The terminal box on a motor's side needs a seal to IP65. The box's foot sits metal to metal on a flat, unpainted face of the motor, held by two screws outside the seal.

Round the box's opening the foot has a rebate for the seal: outline 57 x 25 mm with R4.5 corners, 3 mm wide, 1.2 mm deep. Its outer side is a wall; its inner side is open to the box's room, 51 x 19 mm, where wires lie. The motor's skin can reach 100 °C, and oil may splash on the joint. We fit 10,000 a year, by hand.

With the foot on metal, the rebate alone sets the squeeze, however hard the screws are tightened. A flat ring 1.5 mm thick is pressed to 1.2 mm, which is a fifth.

Rubber keeps its volume, so it needs somewhere to go. The ring is 2 mm wide, and when squeezed becomes 2 x 1.5 / 1.2 = 2.5 mm. That fits the 3 mm rebate without bulging into the room with the wires.

The outside is 56.7 x 24.7 mm, so it drops into the rebate with 0.15 mm a side, and the outer wall keeps it in place during fitting. The inside is 52.7 x 20.7 mm.

FKM stands both the heat and the oil. The shape is flat with rounded corners, so it is cut from sheet on a steel-rule die, which costs far less than a mould.

CAD program (build123d, mm):

```python
"""Outlet gasket."""

from build123d import *

OUTLET_L = 56
OUTLET_W = 24
OUTLET_R = 4
OUTLET_WALL = 2.5
GASKET_W = 2
GASKET_T = 1.5
REBATE_W = 3
OUTLET_ROOM = (OUTLET_L - 2 * OUTLET_WALL, OUTLET_W - 2 * OUTLET_WALL, OUTLET_R - OUTLET_WALL)


def round_room(margin):
    """Length, width and corner radius of an outline round the outlet's room."""
    return OUTLET_ROOM[0] + 2 * margin, OUTLET_ROOM[1] + 2 * margin, OUTLET_ROOM[2] + margin


GASKET_OUTSIDE, GASKET_INSIDE = round_room(REBATE_W - 0.15), round_room(REBATE_W - 0.15 - GASKET_W)

with BuildPart() as gasket:
    with BuildSketch():
        RectangleRounded(*GASKET_OUTSIDE)
        RectangleRounded(*GASKET_INSIDE, mode=Mode.SUBTRACT)
    extrude(amount=GASKET_T)

result = gasket.part
```
